- In a robot's elbow the wiring winds up and unwinds like a clock spring as the joint turns through 280°. This part turns with the forearm and holds the inner end of the spiral.
- It stands on a flat hub face across the joint's axis. Two M3 threads lie 8.4 mm apart, on a line 2.6 mm to one side of the axis.
- Eight screw heads, 10 mm across, surround them on a 32 mm circle.
- From there it reaches out along the axis through a fixed plastic bush of 38 mm bore, which the wiring shares. It is also put in through that bush.
- The bundle is tied 114 mm from the hub face, across the axis. A second tie, 66 mm from the hub face, holds it along the part before it enters the bush.
- The wiring pulls sideways with up to 10 N; the tip may give 3 mm.
- 4,000 a year.

The part is a long thin stem on a very small foot. I stamp and bend it from 2.5 mm S235 and zinc-plate it.

The screw heads leave a free circle of 11 mm radius. The foot is 11 × 19 mm with R5 corners and reaches 10.5 mm from the axis. The stem, 12 mm wide, stands 9 mm from the screws and reaches 10.7 mm. It turns well inside the bush's 19 mm radius, and most of the bore stays free for the wiring.

The stem is 123 mm high, with two 6 × 3 mm slots at 110 and 118 mm for the outer tie; the inner one goes round the plain stem. A pull of 10 N at 114 mm gives 1,140 N mm, which is 91 MPa on 12 × 2.5 mm. The tip moves about 2 mm: 1.7 mm as the stem bends, and up to 0.4 mm as the foot gives between the screws and the stem. That is two thirds of what is allowed.

The part in build123d (millimetres):

```python
"""J3 loop bracket. z = 0 is the hub face; the origin lies midway between the two M3 screws, and the joint's axis at x = 2.6."""

import math
from collections import namedtuple
from build123d import *

DRAFT = 1.5
CLEARANCE = {3: 3.4, 4: 4.5, 5: 5.5, 6: 6.6, 8: 9, 10: 11}
LOOP_TIES = {"J2": 142, "J3": 114}
LOOP_HOLES = [(0, -4.2), (0, 4.2)]


def facing(origin, normal, across=(1, 0, 0)):
    return Plane(origin, across, normal).location


def up(z, x=0, y=0):
    return Pos(x, y, z)


def ahead(x, y=0, z=0):
    return facing((x, y, z), (1, 0, 0), (0, 1, 0))


def spread(at, points):
    return [at * Pos(u, v) for u, v in points]


FLIP = Rot(180, 0, 0)


def rounded(length, width, radius, u=0, v=0):
    """The corners of a rounded rectangle, for outline()."""
    return [(u + a * (length / 2 - radius), v + b * (width / 2 - radius), radius) for a, b in ((1, 1), (-1, 1), (-1, -1), (1, -1))]


def tangents(corners, inset=0):
    """For each corner circle (u, v, r): its centre, its radius and the angles at which an outline comes and goes."""
    rings = [(Vector(u, v), r - inset) for u, v, r in corners]
    normals = [math.atan2((b - a).Y, (b - a).X) - math.acos((ra - rb) / (b - a).length) for (a, ra), (b, rb) in zip(rings, rings[1:] + rings[:1])]
    return [(c, r, normals[k - 1], normals[k]) for k, (c, r) in enumerate(rings)]


def outline(corners, inset=0):
    """A face of lines and arcs round the circles (u, v, r), anticlockwise; a negative r makes a hollow corner."""
    arcs = []
    for centre, r, come, go in tangents(corners, inset):
        turn = (go - come) % math.tau - (math.tau if r < 0 else 0)
        arcs.append([centre + Vector(math.cos(a), math.sin(a)) * r for a in (come, come + turn / 2, go)])
    edges = [e for a, b in zip(arcs, arcs[1:] + arcs[:1]) for e in (Edge.make_three_point_arc(*a), Edge.make_line(a[2], b[0]))]
    return Face(Wire(edges))


def prism(corners, height, inset=0, draft=0):
    """An outline raised from z = 0, narrowing by the draft."""
    face = outline(corners, inset)
    return Solid.extrude_taper(face, (0, 0, height), draft) if draft else Solid.extrude(face, (0, 0, height))


def slope(height, angle=DRAFT):
    return height * math.tan(math.radians(angle))


def peg(at, d, height, draft=0):
    """A cylinder or drafted boss from a place along its z (or back, if height is negative); d holds at the place."""
    at, d2 = (at if height > 0 else at * FLIP), d - 2 * slope(abs(height), draft)
    return at * (Solid.make_cone(d / 2, d2 / 2, abs(height)) if draft else Solid.make_cylinder(d / 2, abs(height)))


def take(*tools):
    add(list(tools), mode=Mode.SUBTRACT)


BAR_WIDTH = 12
TIE_SLOT, TIE_PITCH = (6, 3), 8  # slots for cable ties
Bracket = namedtuple("Bracket", "thick foot holes thread reach height ties")
LOOP_BRACKETS = {joint: Bracket(2.5, (11, 19, 5), LOOP_HOLES, 3, 9, tie + 9, (tie,)) for joint, tie in LOOP_TIES.items()}


def bent_angle(back, reach, height, thickness, width, radius):
    """A strip that lies on z = 0 from x = -back, and is bent up round an inside radius to stand at x = reach."""
    with BuildPart() as strip:
        with BuildSketch(Plane.XZ) as section:
            Polygon((-back, 0), (reach + thickness, 0), (reach + thickness, height), (reach, height), (reach, thickness), (-back, thickness), align=None)
            fillet(section.vertices().sort_by_distance((reach, thickness, 0))[0], radius)
            fillet(section.vertices().sort_by_distance((reach + thickness, 0, 0))[0], radius + thickness)
        extrude(amount=width / 2, both=True)
    return strip.part


def tie_slots(b):
    return [z + s * TIE_PITCH / 2 for z in b.ties for s in (-1, 1)]


def extrude_slot(at, length, width, height):
    half = (length - width) / 2
    return at * prism([(half, 0, width / 2), (-half, 0, width / 2)], height)


b = LOOP_BRACKETS["J3"]

with BuildPart() as bracket:
    add(bent_angle(0, b.reach, b.height, b.thick, BAR_WIDTH, b.thick))
    add(prism(rounded(*b.foot), b.thick))
    take(*[peg(at, CLEARANCE[b.thread], b.thick) for at in spread(up(0), b.holes)])
    take(*[extrude_slot(ahead(b.reach, 0, z), *TIE_SLOT, b.thick) for z in tie_slots(b)])

result = bracket.part
```
